- Turns a stepper's rotation into the feed of a small mill's vertical slide: 3 mm a turn, right-handed.
- Datum: its lower end face.
- Below: a 5 mm round extension enters it by 20 mm and is bonded in. A sleeve, 7.5 outside and 5.1 inside, is clamped against the face with 1,000 N.
- Plastic nut, 24 mm long, for a 12 x 3 trapezoidal thread; its middle travels from 16 to 123 mm. The nut is put on from the upper end.
- Above: a coupling hub with an 8 mm bore, from 136 to 144 mm, with an M3 set screw at 140. The motor's shaft ends at 146.
- Thrust 155 N running, 440 N in a jam; torque 0.4 N m; up to 1,200 rpm.
- 500 a year, in dusty air with grease.

C45 bar of 12 mm is turned and threaded Tr 12 x 3 over 136 mm, which covers the nut's whole travel. The load is small for this section. Where the 5 mm bore runs inside the 8.5 mm thread core, the wall is 1.75 mm; clamp and jam load together, 1,440 N on 37 mm2, make 39 MPa.

The socket is drilled 23 mm deep for the 20 mm extension, so trapped compound has somewhere to go. The lower face keeps a flat ring inside the thread's root for the sleeve.

Both thread ends start on a 1.8 mm cone. The upper one leads the plastic nut on without shaving it.

The journal is 7.98 mm across and 8 long, so it fills the hub and ends 2 mm short of the motor's shaft. A flat 3.4 mm from the axis takes the set screw; its burr then can't jam the hub.

The model, in build123d:

```python
"""Lead screw."""

import math
from build123d import *

BEARING_BORE = 5
SCREW_D, LEAD, SCREW_CORE, SCREW_ROOT, FLANK = 12, 3, 8.5, 0.96, 15
THREAD_L = 136
SCREW_CONE = 1.8
JOURNAL_D, JOURNAL_L, JOURNAL_FLAT, JOURNAL_FLAT_L, JOURNAL_PLAY = 8, 8, 3.4, 6.5, 0.02
SOCKET_DRILLED = 23


def half_section(*points):
    """A sketch of (radius, z) points, to revolve about z."""
    with BuildSketch(Plane.XZ) as sketch:
        Polygon(*points, align=None)
    return sketch.sketch


def thread_groove(root_r, open_r, root_w):
    """One turn of a trapezoidal groove, from its root to where it opens."""
    open_w = root_w + 2 * abs(open_r - root_r) * math.tan(math.radians(FLANK))
    section = half_section((root_r, -root_w / 2), (open_r, -open_w / 2), (open_r, open_w / 2), (root_r, root_w / 2))
    with BuildPart() as groove:
        with BuildLine() as turn:
            Helix(LEAD, LEAD, root_r)
        sweep(section, turn.line, is_frenet=True)
    return groove.part


r, journal, socket, end = SCREW_D / 2, (JOURNAL_D - JOURNAL_PLAY) / 2, BEARING_BORE / 2, THREAD_L + JOURNAL_L
groove = thread_groove(SCREW_CORE / 2, r + 0.3, SCREW_ROOT)
with BuildPart() as screw:
    revolve(half_section((socket + 0.3, 0), (r - SCREW_CONE, 0), (r, SCREW_CONE), (r, THREAD_L - SCREW_CONE), (r - SCREW_CONE, THREAD_L), (journal, THREAD_L),
                         (journal, end - 0.5), (journal - 0.5, end), (0, end), (0, SOCKET_DRILLED + 1.5), (socket, SOCKET_DRILLED), (socket, 0.3)), Axis.Z)
    with Locations(*[(0, 0, turn * LEAD) for turn in range(-1, THREAD_L // LEAD + 1)]):
        add(groove, mode=Mode.SUBTRACT)
    with Locations((JOURNAL_FLAT, 0, end)):
        Box(journal, JOURNAL_D, JOURNAL_FLAT_L, align=(Align.MIN, Align.CENTER, Align.MAX), mode=Mode.SUBTRACT)

result = screw.part
```
